A drone's arm folds for transport. When it is open, two half-round hinge parts close into one cone, and this part holds them shut. It is worked by bare hand, in dust and spray.

Distances run outward along the arm from the fold:

- Cone, both halves together: 45.7 mm across at 32 mm, falling 3° a side to 42.4 mm at 63.5 mm. The inner half ends at 61 mm.
- The outer half's link to the fold's pin stands in the way up to 25.5 mm; the part must stay beyond it.
- Male thread M42 × 2 on the outer half, from 66.5 to 85 mm.
- An O-ring, 43 mm outside, lies between cone and thread and should brake the part against shaking loose.
- Beyond that runs a 35 mm tube, free for 80 mm.
- Lift bends the joint with up to 32 N m.
- Allow for 0.44 mm of variation in diameter between the cone and this part; no play is allowed.
- To fold, the part must clear the inner half yet stay on the arm.

Needed: 2,400 a year.

A threaded sleeve with a tapered mouth does the job: screwing it inward wedges both halves together. At 2,400 a year it is moulded in PA6-GF30. The taper and thread are then cut in one chucking, because they must share an axis.

The 3° taper turns travel into grip. The thread starts 6 mm deeper than the nominal position needs, so the sleeve can be drawn 6 mm further. That takes up 6 × 2 × tan 3° = 0.63 mm of diameter, more than the 0.44 mm of variation.

A thread cut right up to the tail's lip gives the cutting tool no run-out. One unfinished turn there leaves 4 mm of draw, or 0.42 mm of diameter, which is too little. So the thread ends in a relief groove in front of the lip, 3 mm wide and 42.4 mm across. The tool runs out in it, and the end of the male thread enters it freely, which keeps the full 6 mm.

Lift pries hardest at the mouth. The pressure rises toward both ends of the 29 mm of taper, so its two forces lie about two thirds of that apart: 32 N m over 19 mm is about 1.7 kN. So the sleeve is widest there, 54 mm outside against 45.7 mm inside, and slims to 49 mm at the tail.

Between taper and thread a plain 42.4 mm bore presses on the O-ring. Twenty ribs give wet fingers a hold. The threads part after about six turns. Slid back 32 mm in all, the mouth stands at 64 mm, clear of the inner half, and the sleeve rides on the tube.

The part in CadQuery (millimetres):

```python
"""Lock sleeve. Screws along the outer half until its bored mouth wedges both; it is widest there, where the arm's lift pries at it. z = 0 is the mouth."""

import math
import cadquery as cq

DRAFT = 0.6
LEAD_IN = 0.6
OUTER_D = 35
LOCK_D, LOCK_THREAD = 42, 66.5  # M42x2 on the outer half, from there on
LOCK_GROOVE = 3
SHELL_END = 85
LOCK_TAPER = 3
SLEEVE_D = 54
SLEEVE_TAIL_D = 49
SLEEVE_START = 32
SLEEVE_LIP = 3
SLEEVE_DRAW = 6  # the sleeve can be screwed so much further, which takes up 0.63 of diameter; its bored taper and the moulded cone stray by 0.44
LOCK_END = LOCK_THREAD - LOCK_GROOVE


def lean(depth, angle=DRAFT):
    return depth * math.tan(math.radians(angle))


def turned(profile):
    """A section [(r, z), ...] revolved about z."""
    return cq.Workplane("XZ").polyline(profile).close().revolve(360, (0, 0, 0), (0, 1, 0))


def grip_ribs(d, z0, z1, count, high=1.0, wide=2.4):
    """Ribs for the fingers on a drafted ring."""
    r0, r1 = d / 2 - 1.5, d / 2 + high
    return (
        cq.Workplane("XY", origin=(0, 0, z0))
        .polarArray((r0 + r1) / 2, 0, 360, count)
        .rect(r1 - r0, wide)
        .extrude(z1 - z0, taper=DRAFT)
    )


def lock_r(x):
    """Both halves and the sleeve share one taper, so the sleeve wedges them together."""
    return LOCK_D / 2 + 0.2 + lean(LOCK_END - x, LOCK_TAPER)


SLEEVE_L, SLEEVE_THREAD = SHELL_END - SLEEVE_START + SLEEVE_DRAW, LOCK_THREAD + SLEEVE_DRAW - SLEEVE_START
SLEEVE_RELIEF_D, SLEEVE_RELIEF = LOCK_D + 0.4, 3  # the thread's tool runs out in a groove in front of the lip; an unfinished turn there would cost 2 of the draw


def sleeve_bore():
    """From the mouth: a chamfer, the taper, and the plain bore on which the O-ring presses."""
    r = lock_r(LOCK_END)
    return [(lock_r(SLEEVE_START) + LEAD_IN, 0), (lock_r(SLEEVE_START + LEAD_IN), LEAD_IN), (r, LOCK_END - SLEEVE_START), (r, SLEEVE_THREAD)]


l = SLEEVE_L
relief = l - SLEEVE_RELIEF

body = turned([(0, 0), (SLEEVE_D / 2, 0), (SLEEVE_TAIL_D / 2 + 0.5, l - 8), (SLEEVE_TAIL_D / 2, l), (SLEEVE_TAIL_D / 2 - 2, l + SLEEVE_LIP), (0, l + SLEEVE_LIP)])
ribs = grip_ribs(SLEEVE_TAIL_D + 1, 0, l - 8, 20, (SLEEVE_D - SLEEVE_TAIL_D) / 2, 3.2)
bore = turned([(0, 0), *sleeve_bore(), (LOCK_D / 2, SLEEVE_THREAD), (LOCK_D / 2, relief), (SLEEVE_RELIEF_D / 2, relief), (SLEEVE_RELIEF_D / 2, l), (0, l)])
hole = cq.Workplane("XY").circle((OUTER_D + 0.5) / 2).extrude(200, both=True)

result = body.union(ribs).cut(bore).cut(hole)
```
